This side plate carries one side's axles, gearbox and half the floor pan of a small indoor robot. We need 1,600 a year. Sizes in mm, along and up from the centre axle:
- Flanged bearings, 12 outside, pressed in from inboard at (0, 0) and (±172.5, 1.5)
- Spare seats for the same bearing at (±31.75, 0), (±109, 1.5), (±140.75, 1.5)
- 1/4 in screws: gearbox (±56, ±20); standoffs (±217, 42), (±72, −6); cross tubes (±72, 40), (±88, 40); rods (±84.75, −18.5)
- Deck parts sit at 56.2 up. Their #6 screws, 16 apart, run 9.1 outboard of the plate's inboard face.
- The pan's top is at −33.8. Its #6 screws, at ±104 and ±184, run 6.9 inboard of that face.
- Customers also want #6 holes on a 16 grid in the upright face.
- Robot length limit: 457
- Load: 88 N on any axle, with knocks

The deck's screws lie outboard of the plate and the pan's lie inboard, so one sheet folded both ways reaches both. I laser-cut it from 2.29 mm 5052-H32, which folds at an inside radius equal to its thickness.

The top flange is 17 mm wide, turns outboard and carries 28 holes. Two feet, 15.5 mm wide, turn inboard from 66 to 199 mm either side of the middle. Their undersides lie 2 mm below the plate's edge, so the pan seats on the feet alone. A 2.5 mm relief slot ends each foot's bend toward the middle, so the sheet does not tear there.

A laser edge is too rough for a press fit, so all nine seats are reamed to 11.99 mm. The three in use have a 0.3 mm lead-in on the inboard side, where the bearings enter.

Screw holes are 6.6 mm for 1/4 in and 3.81 mm for #6. More 6.6 mm holes lie around the spare seats. Two rows of #6 holes run 15 and 31 mm below the top, left out where a bolt hole takes the place. The plate is 447 mm long.

CAD program (FreeCAD, mm):

```python
"""Inner plate. Origin: the centre seat on the inboard face. The top flange turns toward the wheels, the two feet toward the pan."""

import FreeCAD as App
import Part
from FreeCAD import Vector
from math import hypot, sqrt

INCH = 25.4
SHEET = 2.29  # 0.090 in
BEND_R = SHEET
BEND_ZONE = BEND_R + SHEET
GRID = 16
GRID_HOLE = 3.81  # clears a #6 screw
BOLT_HOLE = 6.6  # clears a 1/4 in screw
SEAT = 11.99  # M7 seat of a 6 x 12 x 4 flanged bearing, which its flange and its neighbour on the axle shut in
LEAD_IN = 0.3
CORNER_R = 3
DROP = 1.5  # the corner axles stand this much higher, so the chassis rocks half a degree onto four wheels
AXLE_PITCH = 172.5  # a 93-tooth belt on two 24-tooth pulleys
CROSS_L = 11.25 * INCH
INNER_X = CROSS_L / 2  # inboard face of the inner plate
MODULE_X = 11 * GRID  # between a module's two hole rows, which lie on the pan's grid
PLATE_L, PLATE_H, PLATE_TOP, PLATE_NOSE = 447, 88, 56.2, 27
PLATE_BOTTOM = PLATE_TOP - PLATE_H
FLANGE_W, FLANGE_HOLES = 17, 28
FLANGE_SPAN = 3 * GRID  # between the hole rows of a module's two flanges
INNER_FLANGE_ROW = MODULE_X - FLANGE_SPAN / 2 - INNER_X  # from the back of the plate
UPPER_ROW = PLATE_TOP - 15
LOWER_ROW = UPPER_ROW - GRID
GEAR_CENTRES = 1.25 * INCH
BOLT_ALONG, BOLT_UP = 56, 20  # gearbox bolts from the gearbox's middle
TIP_Y, TIP_Z = 217, 42  # upper standoffs, 2 clear of the treads however they are turned
LOW_Y, LOW_Z = 4.5 * GRID, -6
TUBE_Y, TUBE_Z = 5 * GRID, 40  # the heads of the tubes' screws pass under the top plates' screws
ROD_Y = AXLE_PITCH - GEAR_CENTRES - BOLT_ALONG
FOOT_Z = PLATE_BOTTOM - 2  # underside of the flanges that carry the pan
FOOT_W, FOOT_FROM = 15.5, 66
FOOT_TO = PLATE_L / 2 - PLATE_NOSE + FOOT_Z + BEND_ZONE - PLATE_BOTTOM
RELIEF_W, RELIEF_UP = 2.5, 2.5
PAN_COLUMNS = 18
PAN_ROWS = 24
PAN_SCREW_X = GRID * (PAN_COLUMNS - 1) / 2
ENDS = (-1, 1)


def grid_row(count):
    return [GRID * (k - (count - 1) / 2) for k in range(count)]


def both_ways(points):
    return sorted({(e * x, y) for x, y in points for e in ENDS})


AXLE_SEATS = both_ways([(0, 0), (AXLE_PITCH, DROP)])
SPARE_SEATS = both_ways([(GEAR_CENTRES, 0), (AXLE_PITCH - GEAR_CENTRES, DROP), (AXLE_PITCH - 2 * GEAR_CENTRES, DROP)])
GEARBOX_BOLTS = both_ways([(BOLT_ALONG, v * BOLT_UP) for v in (-1, 1)])
SPARE_BOLTS = both_ways([(x, rise + v * BOLT_UP) for v in (-1, 1) for x, rise in (
    (BOLT_ALONG - GEAR_CENTRES, 0), (ROD_Y, DROP), (AXLE_PITCH - BOLT_ALONG, DROP),
    (AXLE_PITCH - 2 * GEAR_CENTRES + BOLT_ALONG, DROP), (AXLE_PITCH - GEAR_CENTRES + BOLT_ALONG, DROP))])
STANDOFFS = both_ways([(TIP_Y, TIP_Z), (LOW_Y, LOW_Z)])
TUBE_PORTS = both_ways([(TUBE_Y + k * GRID / 2, TUBE_Z) for k in (-1, 1)])
OUTER_BOLTS = GEARBOX_BOLTS + SPARE_BOLTS + STANDOFFS
INNER_BOLTS = OUTER_BOLTS + TUBE_PORTS + both_ways([(TUBE_Y - 1.5 * GRID, TUBE_Z)])
FOOT_HOLES = [x for x in grid_row(PAN_ROWS) if abs(x) > FOOT_FROM]


def grid_holes(bolts):
    """The two rows of grid holes of a side plate; a bolt hole takes the place of its neighbour."""
    return [(x, y) for y in (UPPER_ROW, LOWER_ROW) for x in grid_row(FLANGE_HOLES) if all(hypot(x - u, y - v) > GRID / 2 for u, v in bolts)]


def bend(x, up, out, r):
    """Quarter arc about (up, out), from below the centre to above it in (out, up); a negative r gives the opposite quarter."""
    s = r * sqrt(0.5)
    return Part.Arc(Vector(x, up, out - r), Vector(x, up + s, out - s), Vector(x, up + r, out)).toShape()


def bent_section(x, top, bottom, reach):
    """Section of a plate with one flange, as (up, out). The web's back is at out = 0; the flange's tip is reach from it."""
    up = top - BEND_ZONE
    tip = Part.makePolygon([Vector(x, top, BEND_ZONE), Vector(x, top, reach),
                            Vector(x, top - SHEET, reach), Vector(x, top - SHEET, BEND_ZONE)])
    web = Part.makePolygon([Vector(x, up, SHEET), Vector(x, bottom, SHEET), Vector(x, bottom, 0), Vector(x, up, 0)])
    return Part.Face(Part.Wire([bend(x, up, BEND_ZONE, BEND_ZONE), *tip.Edges, bend(x, up, BEND_ZONE, BEND_R), *web.Edges]))


def foot_section(x):
    """Section of a foot of the inner plate, as (up, out): a bend, and a leg that points inboard."""
    shoulder = FOOT_Z + BEND_ZONE
    tip = SHEET - FOOT_W
    leg = Part.makePolygon([Vector(x, FOOT_Z, -BEND_R), Vector(x, FOOT_Z, tip),
                            Vector(x, FOOT_Z + SHEET, tip), Vector(x, FOOT_Z + SHEET, -BEND_R)])
    root = Part.makeLine(Vector(x, shoulder, 0), Vector(x, shoulder, SHEET))
    return Part.Face(Part.Wire([bend(x, shoulder, -BEND_R, -BEND_ZONE), *leg.Edges, bend(x, shoulder, -BEND_R, -BEND_R), root]))


def side_outline(z):
    """A side plate seen along the axles."""
    half = PLATE_L / 2
    points = [(-half, PLATE_TOP), (-half, PLATE_BOTTOM + PLATE_NOSE), (PLATE_NOSE - half, PLATE_BOTTOM),
              (half - PLATE_NOSE, PLATE_BOTTOM), (half, PLATE_BOTTOM + PLATE_NOSE), (half, PLATE_TOP), (-half, PLATE_TOP)]
    return Part.Face(Part.makePolygon([Vector(x, y, z) for x, y in points]))


shoulder = FOOT_Z + BEND_ZONE
plate = bent_section(-PLATE_L / 2, PLATE_TOP, PLATE_BOTTOM, FLANGE_W).extrude(Vector(PLATE_L, 0, 0))
plate = plate.common(side_outline(-FLANGE_W).extrude(Vector(0, 0, 2 * FLANGE_W))).removeSplitter()
plate = plate.makeFillet(CORNER_R, [edge for edge in plate.Edges
                                    if edge.BoundBox.ZMin > FLANGE_W - 0.01 and edge.BoundBox.XLength < 0.01])
for e in ENDS:
    # Room for the foot's bend, and its relief
    relief_y = shoulder + RELIEF_UP - RELIEF_W / 2
    relief = Part.Arc(Vector(e * (FOOT_FROM - RELIEF_W), relief_y, 0),
                      Vector(e * (FOOT_FROM - RELIEF_W / 2), shoulder + RELIEF_UP, 0),
                      Vector(e * FOOT_FROM, relief_y, 0)).toShape()
    room = Part.makePolygon([Vector(e * x, y, 0) for x, y in (
        (FOOT_FROM, relief_y), (FOOT_FROM, shoulder), (PLATE_L / 2, shoulder), (PLATE_L / 2, shoulder - GRID),
        (FOOT_FROM - RELIEF_W, shoulder - GRID), (FOOT_FROM - RELIEF_W, relief_y))])
    plate = plate.cut(Part.Face(Part.Wire([relief, *room.Edges])).extrude(Vector(0, 0, SHEET)))
    plate = plate.fuse(foot_section(e * FOOT_FROM).extrude(Vector(e * (FOOT_TO - FOOT_FROM), 0, 0))).removeSplitter()
plate = plate.makeFillet(CORNER_R, [edge for edge in plate.Edges
                                    if edge.BoundBox.ZMax < SHEET - FOOT_W + 0.01 and edge.BoundBox.XLength < 0.01])

holes = [Part.makeCylinder(GRID_HOLE / 2, SHEET, Vector(x, y, 0)) for x, y in grid_holes(INNER_BOLTS)]
holes += [Part.makeCylinder(BOLT_HOLE / 2, SHEET, Vector(x, y, 0)) for x, y in INNER_BOLTS]
holes += [Part.makeCylinder(SEAT / 2, SHEET, Vector(x, y, 0)) for x, y in AXLE_SEATS + SPARE_SEATS]
holes += [Part.makeCylinder(GRID_HOLE / 2, SHEET, Vector(x, PLATE_TOP, INNER_FLANGE_ROW), Vector(0, -1, 0))
          for x in grid_row(FLANGE_HOLES)]
holes += [Part.makeCylinder(GRID_HOLE / 2, SHEET, Vector(x, FOOT_Z, PAN_SCREW_X - INNER_X), Vector(0, 1, 0))
          for x in FOOT_HOLES]
plate = plate.cut(holes)
# All three bearings go in from the motor side
plate = plate.cut([Part.makeCone(SEAT / 2 + LEAD_IN, SEAT / 2 - LEAD_IN, 2 * LEAD_IN, Vector(x, y, 0)) for x, y in AXLE_SEATS])

result = plate
Part.show(result)
```
